A gutter robot runs on two endless tracks, 80,000 a year. Each goes round two wheels with axles 308 mm apart and 25.25 mm above the gutter floor, and those positions are fixed: there is no tensioner. Measured from the axles, the band rides on a ridge of 21.2 mm radius and 2.4 mm width in the middle of each wheel. Beside it the rims are 18.95 in radius. The driven wheel has 17 teeth there, 1.9 high and 2.4 wide at the tip. Between the wheels the hull fills the loop to 18 mm above and below the axles. Sideways there is 18.1 mm between hull and gutter wall. The track must grip wet leaves and metal and stand sun, and it pulls with up to 45 N.

From the ridge to the floor there are 4 mm, and I split them into a 2 mm band and 2 mm cleats. The band bends about its middle, at 22.25 mm radius, so the loop is 2 × 308 + 2π × 22.25 = 755.8 mm long. Ninety-two teeth give 8.215 mm pitch, which fits the 17-tooth wheel.

The inner teeth are 2.25 high and clear the hull by 1 mm. They stand in two rows with a 3.2 mm gap, so the wheels' ridges guide the track. A cleat sits over every second tooth. The width is 16.5 mm, which has room for eight turns of a cord that carries the pull.

EPDM stands sun and water. It is pressed as an endless loop, with no joint to fail. The shape here is the fitted one; the round tool makes it 2 % shorter, 755.8 / 1.02 = 741 mm along the cord, and the stretch does the tensioner's work. The track is rolled on to the second wheel as the drive turns. Its teeth then climb over the ridge, which stretches it by 3 % at most.

Plain rubber would miss the 45 N. Even stretched by 6 %, it puts only 10 N in each run, so above 2 × 10 = 20 N the return run goes slack. At 45 N the pulling run is about 6 × 45 / 10 = 27 % over its free length. Its pitch is then 9.8 mm against the wheel's 8.2, and it jumps teeth.

So the band has an elastic polyamide cord, as in stretch-fit belts. It is wound between two layers of rubber, in the middle of the band's thickness, in eight turns 2 mm apart, and dipped so that the EPDM bonds to it. At 2 % each turn pulls 4 N and the rubber 3 N, so a new track holds 8 × 4 + 3 = 35 N in each run. I allow a third of that for the polyamide's settling, and the drawing asks that at least 23 N stay. At 45 N of pull the return run then still has 23 - 45 / 2 = 0.5 N. The pitch of the pulling run grows by 2 % at most, or 0.16 mm, and the teeth have over 1 mm of play on the wheel. A new track's pulling run carries 35 + 45 / 2 = 57.5 N, under 7 N for each turn of the cord.

Each new track pulls its two wheels together with 2 × 35 = 70 N. I ask the designers of the hull and the track drive to allow for that load and its friction. The cord isn't modelled; it stands on the drawing, with the tool's length.

The model, in FreeCAD:

```python
"""Track. The track as it is stretched over the wheels."""

import math
import FreeCAD as App
import Part
from FreeCAD import Vector

WHEELBASE = 308
TRACK_W = 16.5
TRACK_TEETH = 92
BAND_R, BAND, CLEAT_H, TOOTH_H = 21.25, 2, 2, 2.25  # a polyamide cord, not drawn, lies in the middle of the band; the tool makes the loop 2 % shorter
TRACK_SEAM = (0.4, 0.15)  # the bead along its middle
RIDGE_W = 2.4  # the wheels' middle ridge runs between the two rows of teeth


def loop(run, radius, width):
    """A solid with two straight runs and round ends, centred across x."""
    x = -width / 2
    wire = Part.Wire([
        Part.LineSegment(Vector(x, 0, -radius), Vector(x, run, -radius)).toShape(),
        Part.Arc(Vector(x, run, -radius), Vector(x, run + radius, 0), Vector(x, run, radius)).toShape(),
        Part.LineSegment(Vector(x, run, radius), Vector(x, 0, radius)).toShape(),
        Part.Arc(Vector(x, 0, radius), Vector(x, -radius, 0), Vector(x, 0, -radius)).toShape(),
    ])
    return Part.Face(wire).extrude(Vector(width, 0, 0))


def rectangle(x, y, z):
    """A rectangular wire at height z, reaching x and y to each side."""
    return Part.makePolygon([Vector(-x, -y, z), Vector(x, -y, z), Vector(x, y, z), Vector(-x, y, z), Vector(-x, -y, z)])


def track_stations(run, radius):
    """Places of the teeth, evenly along the middle of a band with two straight runs; z points outward from its inner face, and the first is the rearmost."""
    bend_r = radius + BAND / 2
    quarter = math.pi / 2 * bend_r
    places = []
    for k in range(TRACK_TEETH // 2):
        along = k * (2 * run + 4 * quarter) / TRACK_TEETH
        straight = min(max(along - quarter, 0), run)
        turn = App.Rotation(Vector(1, 0, 0), math.degrees((along - straight) / bend_r) - 90)
        places.append(App.Placement(Vector(0, run - straight, 0), turn) * App.Placement(Vector(0, 0, radius), App.Rotation()))
    half_turn = App.Placement(Vector(0, run, 0), App.Rotation(Vector(1, 0, 0), 180))
    return places + [half_turn * place for place in places]


run = WHEELBASE
radius = BAND_R

half = TRACK_W / 2
cleat = Part.makeLoft([rectangle(half, 1.4, BAND - 0.3), rectangle(half - 0.6, 1, BAND + CLEAT_H)], True, True)

teeth = []
for side in (-1, 1):
    root = side * (RIDGE_W / 2 + 0.4)
    corners = [(-2, 0.3), (-1.2, -TOOTH_H), (1.2, -TOOTH_H), (2, 0.3), (-2, 0.3)]
    profile = Part.Face(Part.makePolygon([Vector(root, y, z) for y, z in corners]))
    teeth.append(profile.extrude(Vector(side * half - root, 0, 0)))

stations = track_stations(run, radius)
track = loop(run, radius + BAND, TRACK_W)
track = track.fuse(loop(run, radius + BAND + TRACK_SEAM[1], TRACK_SEAM[0]))
track = track.cut(loop(run, radius, TRACK_W))

parts = [tooth.transformed(place.toMatrix()) for place in stations for tooth in teeth]
parts += [cleat.transformed(place.toMatrix()) for place in stations[::2]]

result = track.multiFuse(parts).removeSplitter()
Part.show(result)
```
